Two hexagonal shafts, 30 mm across flats, work the blades and contacts of a 12 kV switch, and each needs a bearing surface at both ends where it passes through a 12 mm glass-laminate cheek with a 40 mm hole. The part turns with the shaft, by 60° on one and 22° on the other, for 10,000 operations without service in dry SF6 at −25 to +40 °C; it also keeps the shaft from wandering endways, and on the front end a coupling begins 4.8 mm outside the cheek's outer face. Contact springs load the worse shaft with 3 × 1330 N, or 2.0 kN at each end, and 4,000 parts are needed a year.

A hexagon can't turn in a round hole, so each shaft end gets a round plastic journal, bonded on. PA6 slides dry on the laminate, and at 4,000 a year one injection mould serves all four places.

The body is 39.7 mm across and 12 mm long, as long as the cheek is thick. The shaft has 1.7 mm of end play, so as little as 10.3 mm of the body may lie in the cheek. If all of that bears, the pressure is 2,000 / (39.7 × 10.3) = 4.9 MPa, which PA6 stands; its wear over 10,000 short swings is to be tested. A flange 50 mm across and 3 mm thick lies outside the cheek and stops the shaft endways. It leaves 1.8 mm to the coupling, out of which the end play comes.

The hexagon is 30.3 mm at its tight end, which leaves room for adhesive. Small round reliefs at its six corners clear the shaft's edges and still leave 2 mm of wall. The bore has 0.6° of draft, but the body is parallel, 39.7 mm across all along. The same draft on the body would take 12 × tan 0.6° = 0.13 mm off its radius towards the tip, so in the cheek's straight hole only the flange end would bear at first, at well over 4.9 MPa. So short a nylon body leaves a polished cavity without draft. A groove at the root of the flange removes the sharp corner and lets the flange seat against the cheek.

The model, in build123d:

```python
"""Shaft journal."""

import math
from build123d import *

UP = (Align.CENTER, Align.CENTER, Align.MIN)
CUT = Mode.SUBTRACT
SLOT_PLAY = 0.3
MOULD_DRAFT = 0.6
CHEEK_T = 12
HEX = 30
JOURNAL_D = 40
JOURNAL_FLANGE = 3
HEX_SEAT = HEX + SLOT_PLAY


def root_relief(d, r):
    """A round groove in a flange at z = 0, beside a spigot d across: it takes the notch out and lets the flange seat."""
    return Torus(d / 2 + r, r, mode=Mode.PRIVATE)


with BuildPart() as journal:
    Cylinder(25, JOURNAL_FLANGE, align=UP)
    with BuildSketch():
        Circle((JOURNAL_D - SLOT_PLAY) / 2)
    extrude(amount=-CHEEK_T)  # without draft, so that its whole length bears in the cheek
    add(root_relief(JOURNAL_D - SLOT_PLAY, 1.2), mode=CUT)
    with BuildSketch(Plane.XY.offset(-CHEEK_T)):
        RegularPolygon(HEX_SEAT / 2, 6, major_radius=False)
        with PolarLocations(HEX_SEAT / math.sqrt(3) - 1.3, 6):  # round reliefs for the shaft's corners
            Circle(1.5)
    extrude(amount=CHEEK_T + JOURNAL_FLANGE, taper=-MOULD_DRAFT, mode=CUT)

result = journal.part
```
